The rim of a 600 kg drive wheel joins a bonded 210 × 75 mm tyre to the wheel's bearing and to an internal gear that drives it, while a 130 mm motor passes through its middle. With zero at the middle of the tread, the bearing's outer ring is 150 mm across and lies from −2 to 14 mm, turning with the wheel, and its shoulder may reach in to 142 mm; the gear stands against the rim at 14 mm, is 173.85 mm across and has ten M5 threads on a 164 mm circle. It sees 5.9 kN upward, 1.77 kN sideways and up to 280 N m of drive, on wet and dusty floors, and the shop will make 400 a year.

I make the rim of sand-cast iron, turned all over and painted. It holds the bearing directly, so there is no separate hub.

A web from −8 to 14 mm does most of the work. It has a press seat of 149.97 mm for the bearing, because the load travels round this ring, and a 6 mm shoulder of 142 mm bore behind it. That bore clears the motor by 6 mm all round.

Ten 5.5 mm holes through the web take the gear's screws from the motor's side. At 280 N m each screw has to carry 280 / 0.082 / 10 = 341 N, which the clamped joint holds by friction.

On both sides of the web the bore opens to 174 mm, to centre the gear on one side and save weight on the other. With an outside of 184 mm the wall is 5 mm thick, and the tyre gets 13 mm.

CAD program (CadQuery, mm):

```python
"""B rim."""

import cadquery as cq

EDGE = 0.5  # lead-in on turned edges
PRESS = 0.03
CLEAR = {3: 3.4, 4: 4.5, 5: 5.5, 6: 6.6, 8: 9, 10: 11, 12: 13}  # ISO 273

BEARING_QJ1824_OUTSIDE = 150
B_TREAD = 75
B_RIM_D = 184
B_HALF = B_TREAD / 2
B_BOSS_END, B_RACE_END = -2, 14  # the wheel bearing lies between them
B_RING_SEAT, B_RING_CIRCLE, B_RING_SCREWS, B_WEB = 174, 164, 10, -8
B_BORE = 142
B_RACE_SEAT = BEARING_QJ1824_OUTSIDE - PRESS

rim = (
    cq.Workplane("XZ")
    .polyline([
        (B_RIM_D / 2, -B_HALF),
        (B_RIM_D / 2, B_HALF),
        (B_RING_SEAT / 2, B_HALF),
        (B_RING_SEAT / 2, B_RACE_END),
        (B_RACE_SEAT / 2, B_RACE_END),
        (B_RACE_SEAT / 2, B_BOSS_END),
        (B_BORE / 2, B_BOSS_END),
        (B_BORE / 2, B_WEB),
        (B_RING_SEAT / 2, B_WEB),
        (B_RING_SEAT / 2, -B_HALF),
    ])
    .close()
    .revolve(360, (0, 0, 0), (0, 1, 0))
)

# the inner edge of every flat face gets a lead-in
inner_edges = [min(face.Edges(), key=lambda e: e.radius()) for face in rim.faces("|Z").vals()]
rim = rim.newObject(inner_edges).chamfer(EDGE)

screw_holes = (
    cq.Workplane("XY", origin=(0, 0, B_WEB))
    .polarArray(B_RING_CIRCLE / 2, 0, 360, B_RING_SCREWS)
    .circle(CLEAR[5] / 2)
    .extrude(B_RACE_END - B_WEB)
)

result = rim.cut(screw_holes)
```
